We need the lid of a cabling box. It must pull off by hand at 20–70 N, go back over wired cables, and carry port labels.

Datum: middle of the base's ledge, +y toward the ports. The rim around it is 0.6 high, 166.6 × 92.6 inside. Jack frames, 20.4 wide, reach z = 20.3 and y = 43.1; guide posts stand at y = −43.5 and x = ±80.5.

At x = ±13.5, ±40.5, ±67.5, jack noses 14.5 wide need openings clear to z = 14, and 8 mm cables cross the opposite rim.

At x = ±54 the ledge has pockets, 6 wide by the ports and 11.5 opposite, running inward to y = ±42.8 and down through the base, whose underside is at z = −9.4. Their catches start at y = ±46.1, z = −4.37, and slope outward and down at 45°. Another, 9.6 wide and 3 deep, lies at x = −83, y = 25.

UL 94 V-0; 50,000 a year.

Since the cables are already in place, every opening has to be open at the bottom: arches 8.5 wide and 9 high, which clear the rim by 8.4, and port notches 15.4 wide and 14.2 high.

That leaves piers between the openings, and four of them serve as springs. Each carries a tongue with a barb 0.8 proud, which bends in 0.7 to pass its catch. The 45° back lets a straight pull free it and, with 0.07 of overlap, draws the lid down. The port piers are tall and narrow, so two ribs tie each one that has a tongue to the roof. They fit between the jack frames.

Tongues 5.5 and 11 wide, and a key at the left end, stop the lid seating the wrong way round.

It is moulded in V-0 ABS, with 2.2 walls, a 2 mm roof and 1° of draft. The barbs stand outside the wall, so the mould needs no slides. The gate sits on the key, hidden by the rim. Label fields are sunk 0.2 into the roof.

The part in CadQuery (millimetres):

```python
"""Cover."""

from math import radians, tan

import cadquery as cq

LENGTH, DEPTH, HEIGHT = 170, 96, 32
PORTS, PITCH = 6, 27
WALL = 2.2
ROOF = 2
DRAFT, RIB_DRAFT, SHUT_DRAFT = 1, 0.5, 3  # degrees: walls, ribs, and where steel shuts on steel
SEAT = 9.4
INSET, COVER_R, TOP_R = 2, 3, 2.5
COVER_L, COVER_D, COVER_H = LENGTH - 2 * INSET, DEPTH - 2 * INSET, HEIGHT - SEAT
ROOM_R, ROOF_R = 1.6, 1.1  # inside corners
ARCH_W, ARCH_H = 8.5, 9  # their sides flare by the shut-off draft
PORT_W, PORT_H, PORT_R = 15.4, 14.2, 1  # frames a keystone face of 14.5 x 16
FIELD_W, FIELD_R, FIELD_DEEP = 6, 0.8, 0.2  # label fields
TAG_L, TAG_Y = 9, 39  # a short one at each port
LABEL_L, LABEL_Y, TITLE_Y = 20, -18, -32.5  # three long ones in a row, and one before them
KEY_W = 9
KEY_H = 2.5
KEY_Y = 25
CABLE_TONGUE_W, PORT_TONGUE_W = 11, 5.5
TONGUE_X, TONGUE_L, TIP_T = 2 * PITCH, 7.4, 1.4
BARB, BARB_DROP, BARB_LAND = 0.8, 5, 0.4
LEAD_IN, LEAD_OUT = 30, 45  # degrees from the way of the pull
BRACE, BRACE_T, BRACE_GAP = 0.75, 1.3, 4  # two ribs stiffen each tall pier that has a tongue
BRACE_H, BRACE_L = 6, 50  # they tie it to the roof, and run out under it


def turned(angle, x, y):
    """The place (x, y), turned about the z axis."""
    return cq.Location((0, 0, 0), (0, 0, 1), angle) * cq.Location((x, y, 0))


KEY = turned(90, KEY_Y, COVER_L / 2)  # on the cover's left face, with +y outward


def lean(height, angle=DRAFT):
    return height * tan(radians(angle))


def ports(y=0):
    return [((i - (PORTS - 1) / 2) * PITCH, y) for i in range(PORTS)]


def catches():
    """Each catch's width and place: on the cover's outer face, with +y outward."""
    return [(width, turned(turn, x, COVER_D / 2))
            for width, turn in ((CABLE_TONGUE_W, 180), (PORT_TONGUE_W, 0)) for x in (-TONGUE_X, TONGUE_X)]


def ramp(out, shift=0, level=0):
    """The point (y, z) that lies so far out on a barb's sloped back; with a shift inward, on its catch."""
    return out, level - BARB_DROP + (BARB - shift - out) / tan(radians(LEAD_OUT))


def blade(profile, width, root, tip, draft=SHUT_DRAFT):
    """A profile (y, z) that is width across at the height root, and narrows toward the height tip."""
    wide, narrow = width / 2, width / 2 - lean(abs(tip - root), draft)
    sides = (
        cq.Workplane("XZ", origin=(0, DEPTH, 0))
        .polyline([(-wide, root), (wide, root), (narrow, tip), (-narrow, tip)])
        .close()
        .extrude(2 * DEPTH)
    )
    return (
        cq.Workplane("YZ", origin=(-width, 0, 0))
        .polyline(profile)
        .close()
        .extrude(2 * width)
        .intersect(sides)
    )


def shell(wall, roof, corner, edge):
    """The cover's outer body, or that less its wall and roof."""
    outline = cq.Sketch().rect(COVER_L - 2 * wall, COVER_D - 2 * wall).vertices().fillet(corner)
    return (
        cq.Workplane("XY")
        .placeSketch(outline)
        .extrude(COVER_H - roof, taper=DRAFT)
        .faces(">Z")
        .edges()
        .fillet(edge)
    )


def room():
    """The cover's hollow, less the ribs that brace the two port catches."""
    roof, knee = COVER_H - ROOF, COVER_H - ROOF - BRACE_H
    brace = [(0, 0), (0, roof), (-BRACE_L, roof), (-WALL - BRACE - lean(knee), knee), (-WALL - BRACE, 0)]
    rib = blade(brace, BRACE_T, roof, 0, RIB_DRAFT)
    hollow = shell(WALL, ROOF, ROOM_R, ROOF_R)
    for x in (-TONGUE_X, TONGUE_X):
        for shift in (-BRACE_GAP / 2, BRACE_GAP / 2):
            hollow = hollow.cut(rib.translate((x + shift, COVER_D / 2, 0)))
    return hollow


def notches(side):
    """The cable arches (side -1) or the port notches (side 1); both are open at the bottom."""
    width, height = (ARCH_W, ARCH_H - ARCH_W / 2) if side < 0 else (PORT_W, PORT_H)
    top, foot = width / 2, width / 2 + lean(height, SHUT_DRAFT)
    notch = cq.Workplane("XZ", origin=(0, side * COVER_D / 2 + 2 * WALL, 0)).moveTo(-foot, 0).lineTo(-top, height)
    if side < 0:
        notch = notch.threePointArc((0, height + top), (top, height))
    else:
        notch = notch.lineTo(top, height)
    notch = notch.lineTo(foot, 0).close().extrude(4 * WALL)
    if side > 0:
        notch = notch.edges("|Y and >Z").fillet(PORT_R)
    return cq.Workplane("XY").pushPoints(ports()).eachpoint(lambda place: notch.val().moved(place))


tongue = [(0, 0), (-WALL, 0), (-TIP_T, -TONGUE_L), (BARB - lean(TONGUE_L - BARB_DROP - BARB_LAND, LEAD_IN), -TONGUE_L),
          (BARB, -BARB_DROP - BARB_LAND), ramp(BARB), ramp(lean(BARB_DROP, RIB_DRAFT))]
key = [(0, 0), (-WALL, 0), (lean(KEY_H, SHUT_DRAFT) - WALL, -KEY_H), (-lean(KEY_H), -KEY_H)]

# label fields
fields = (
    cq.Workplane("XY", origin=(0, 0, COVER_H))
    .pushPoints(ports(TAG_Y))
    .rect(TAG_L, FIELD_W)
    .pushPoints([(-2 * PITCH, LABEL_Y), (0, LABEL_Y), (2 * PITCH, LABEL_Y), (0, TITLE_Y)])
    .rect(LABEL_L, FIELD_W)
    .extrude(-FIELD_DEEP)
    .edges("|Z")
    .fillet(FIELD_R)
)

cover = shell(0, 0, COVER_R, TOP_R).cut(room()).cut(notches(-1)).cut(notches(1)).cut(fields)
for width, place in catches():
    cover = cover.union(cq.Workplane(obj=blade(tongue, width, 0, -TONGUE_L).val().moved(place)))
cover = cover.union(cq.Workplane(obj=blade(key, KEY_W, 0, -KEY_H).val().moved(KEY)))

result = cover
```
